The antenna mast of a survey drone folds flat for transport, and this part is its lower end. All heights are from the 2.5 mm hinge pin: the pin crosses a 4.1 mm slot, floored 4 mm below it, in a 10 mm stub that ends 4 mm above. A hand-turned collar with 13 mm of M8 thread locks the joint from 4 to 17 mm and must climb 12.5 mm to free it. The 5 mm mast tube starts at 21 mm and is crossed by an M2 screw at 31.5 mm. The mast folds 90° to one side only and stands upright against a stop; it carries a 60 g antenna 184 mm up, through 2 g landings. Forty a year, in salt damp.

Hinge tongue, thread and tube socket all lie on one axis, so the part is turned from 8 mm 7075-T6 and only its tongue is milled.

The tongue is 4 mm thick. Its heel is square on one side and rests on the slot's floor, which stops the mast upright. The other side is rounded to 4 mm about the pin, so the mast folds that way only. The tongue runs to 7 mm above the pin: folded level, the full 8 mm body then starts beyond the stub's 5 mm radius.

The M8 thread runs from 7 to 27 mm. Below it, from 3.5 to 7 mm, an undercut of 6.4 mm diameter lets the collar seat: the collar's thread, 6.65 mm inside, must come down to 4 mm, and on plain tongue edges 8 mm across it would jam 3 mm high. The undercut is turned before the tongue is milled. Even without the collar's help, 60 g at 2 g gives 0.21 N m there, about 14 MPa in the narrowed tongue. Above the thread a 6.6 mm neck leaves a seat for the cross screw's nut, which also stops the collar at the top of its travel. The tube sits 15 mm deep in a 5.05 mm bore. At the cross screw, 60 g at 2 g gives 0.18 N m, about 10 MPa in the neck before allowing for the hole.

The part in CadQuery (millimetres):

```python
"""Mast foot. The tongue's square heel stops the mast upright; its round toe lets it fold toward +x. z = 0 lies 15 mm below the hinge pin."""

import math

import cadquery as cq

MAST_D = 5
MAST_PIN_Z = 15
MAST_PIN_D = 2.5
TONGUE_T = 4
FOOT_D, FOOT_THREAD, FOOT_TOP, FOOT_DEPTH, FOOT_SCREW_Z = 8, (22, 42), 51, 15, 46.5
FOOT_NECK_D, FOOT_HOLE_D = 6.6, 2.1
FOOT_UNDERCUT_D, FOOT_UNDERCUT_Z = 6.4, 18.5  # from here up to the thread, the tongue's edges clear the locked collar's thread


def bore(d, z):
    """A cutter along y, right through the foot."""
    return cq.Workplane("XZ", origin=(0, 0, z)).circle(d / 2).extrude(FOOT_D, both=True)


r, heel, neck = FOOT_D / 2, MAST_PIN_Z - FOOT_D / 2, FOOT_NECK_D / 2

foot = (
    cq.Workplane("XZ")
    .polyline([
        (0, heel),
        (r, heel),
        (r, FOOT_UNDERCUT_Z),
        (FOOT_UNDERCUT_D / 2, FOOT_UNDERCUT_Z),
        (FOOT_UNDERCUT_D / 2, FOOT_THREAD[0]),
        (r, FOOT_THREAD[0]),
        (r, FOOT_THREAD[1] - 0.6),
        (neck, FOOT_THREAD[1]),
        (neck, FOOT_TOP),
        (0, FOOT_TOP),
    ])
    .close()
    .revolve(360, (0, 0), (0, 1))
    .faces(">Z")
    .workplane()
    .hole(MAST_D + 0.05, FOOT_DEPTH)
)

cheeks = (
    cq.Workplane("XY", origin=(0, 0, heel))
    .rarray(1, TONGUE_T + FOOT_D, 1, 2)
    .rect(2 * FOOT_D, FOOT_D)
    .extrude(FOOT_THREAD[0] - heel)
)

toe = (
    cq.Workplane("XZ", origin=(0, 0, MAST_PIN_Z))
    .moveTo(0, -r)
    .lineTo(FOOT_D, -r)
    .lineTo(FOOT_D, 0)
    .lineTo(r, 0)
    .threePointArc((r * math.sqrt(0.5), -r * math.sqrt(0.5)), (0, -r))
    .close()
    .extrude(FOOT_D, both=True)
)

result = (
    foot.cut(cheeks)
    .cut(toe)
    .cut(bore(MAST_PIN_D + 0.05, MAST_PIN_Z))
    .cut(bore(FOOT_HOLE_D, FOOT_SCREW_Z))  # the cross screw's nut also stops the collar
)
```
